On the turntable of a palletizing arm, a cast hood has an opening in its top, 70 × 40 mm, through which the whole harness leaves: five lines of 6 mm, three of 8 mm and two of 10 mm, with plugs already fitted. The opening lies in the middle of a machined land of about 96.5 × 66.5 mm with four M4 threads at 82 × 52 mm. Close it against carton dust and splashes (IP54) on a 2 mm rubber gasket, hold the lines so that they cannot chafe, and let a fitter take it off without unplugging anything. 300 a year.

The lines have to go through with their plugs on, so the cover has one large window for a split rubber grommet in place of ten holes. Set in two rows of five, 12 mm apart and 13 mm between rows, the lines need 64 × 30 mm. That fits inside the casting's opening, so the grommet's lower lip can snap in behind the sheet.

The plate is 96 × 66 mm, just inside the land, with 7 mm corners. It overlaps the opening by 13 mm all round, which is the gasket's sealing width. Four 4.5 mm holes match the threads.

At 3 mm, steel sheet stays flat enough between screws to press the gasket, and it fits the groove of the grommet. The piece is a flat outline, so it is laser-cut without tools and powder coated.

With a window closed all round, the plate would not come off without unplugging: once unscrewed, it would still hang on the ten lines. So one short end has a slot 11 mm wide, from the window through the 16 mm to the edge, and the lines slip out one by one once the split grommet is off; the thickest leaves 1 mm to spare.

Two more pieces close the slot and have to be ordered with the cover. A rubber filler, 11 × 16 mm, is 3.5 mm thick, half a millimetre more than the sheet, so that it presses on the gasket too. A 13 × 66 mm strip of the same sheet holds it down and leaves 3 mm beside the window for the grommet's upper lip. The strip's two 4.5 mm holes lie 52 mm apart and 7 mm from its outer edge, whose corners are rounded like the plate's. That end's two screws go through strip and plate, so they are M4 × 16 where the other two are M4 × 12.

The model, in FreeCAD:

```python
"""Hood cover."""

import FreeCAD as App
import Part
from FreeCAD import Vector

CLEAR = {4: 4.5}
SHEET = 3.04
LENGTH, WIDTH, SCREWS, COLUMNS, LAYERS = 96, 66, (82, 52), 5, 2
COLUMN = 12
LAYER = 13
HOOD_SLOT = 11  # lets the lines out of the hood's cover one by one; the thickest has 10


def grid(length, width):
    return [(x * length / 2, y * width / 2) for x, y in ((1, 1), (-1, 1), (-1, -1), (1, -1))]


def slab(length, width, corner=0, centre=(0, 0)):
    x, y = centre
    box = Part.makeBox(length, width, SHEET, Vector(x - length / 2, y - width / 2, 0))
    if corner:
        box = box.makeFillet(corner, [e for e in box.Edges if e.BoundBox.ZLength > SHEET / 2])
    return box


plate = slab(LENGTH, WIDTH, 7)
plate = plate.cut(slab(COLUMNS * COLUMN + 4, LAYERS * LAYER + 4, 6))
# A slot of that width runs from the window out through the end at -x.
plate = plate.cut(slab(LENGTH / 2, HOOD_SLOT, 0, (-LENGTH / 2, 0)))
for x, y in grid(*SCREWS):
    plate = plate.cut(Part.makeCylinder(CLEAR[4] / 2, SHEET, Vector(x, y, 0)))

result = plate
Part.show(result)
```
